- Carries the electrical devices of a small control box, so they can be fitted and partly wired on the bench.
- It goes in, loaded, through an opening of 264 × 244 with 5 mm corners. Datum: the opening's centre.
- Held on four M5 studs at (±120, ±110), on spacers 6 mm above the box's back.
- Inverter, 1 kg: four M4 screws, 60 apart across and 131 apart in height, the lower left one at (−120, −73.5).
- Device rail: M4 at (−22, −22) and (78, −22).
- Two wiring ducts: M4 at the same two x positions, at y = 58 and y = −102.
- All screws are driven from the front; nobody can hold a nut behind.
- Rail, inverter and box must be bonded to earth through it.
- Total load about 2 kg, shaken when the machine is wheeled. 100 a year.

This is a flat plate with fourteen holes, so it is laser-cut in one pass from 2 mm 5052-H32 and tumbled to take off the burr.

It stays bare. Paint or anodising would insulate, and the plate is the earth path between rail, inverter and box.

At 260 × 240 mm with 5 mm corners it passes the opening with 2 mm to spare on every side.

The ten device holes are 5.4 mm, for M4 clinch nuts pressed in from the back, so each screw can be driven from the front alone. The 6 mm space behind gives room for the nuts and screw ends. The four stud holes are 5.5 mm, and their play takes up small errors in the studs' places.

The model, in CadQuery:

```python
"""Mounting plate. Bare, so that it bonds rail, inverter and box; it goes in through the rim with all that it carries."""

import cadquery as cq

CLEAR = {4: 4.5, 5: 5.5, 6: 6.6, 8: 9, 10: 11, 16: 17.5}  # clearance holes
BOX_W = 300
BOX_H = 280
BOX_T = 2
BOX_RIM = 18
PLATE_R = 5
CLINCH_HOLE = 5.4
PLATE_PLAY = 2
PLATE_STUD_IN = 10
RAIL_AT = (28, -22)
RAIL_SCREW = 50
DUCT_OFF = 80
INVERTER_HOLES = (60, 131)
INVERTER_XY = (-90, -8)
PLATE_W, PLATE_H = BOX_W - 2 * (BOX_RIM + PLATE_PLAY), BOX_H - 2 * (BOX_RIM + PLATE_PLAY)
PLATE_STUDS = (PLATE_W - 2 * PLATE_STUD_IN, PLATE_H - 2 * PLATE_STUD_IN)
SIDES = (1, -1)  # right, left


def square(pitch_x, pitch_y=None):
    """The four corners of a hole pattern."""
    return [(a * pitch_x / 2, b * (pitch_y or pitch_x) / 2) for a in SIDES for b in SIDES]


DUCTS = [(RAIL_AT[0], RAIL_AT[1] + e * DUCT_OFF) for e in SIDES]
PLATE_SCREWS = [(INVERTER_XY[0] + x, INVERTER_XY[1] + y) for x, y in square(*INVERTER_HOLES)]
PLATE_SCREWS += [(x + e * RAIL_SCREW, y) for x, y in (RAIL_AT, *DUCTS) for e in SIDES]

plate = (
    cq.Workplane("XY")
    .rect(PLATE_W, PLATE_H)
    .extrude(-BOX_T)
    .edges("|Z")
    .fillet(PLATE_R)
    .pushPoints(square(*PLATE_STUDS))
    .hole(CLEAR[5])
    .pushPoints(PLATE_SCREWS)
    .hole(CLINCH_HOLE)
)

result = plate
```
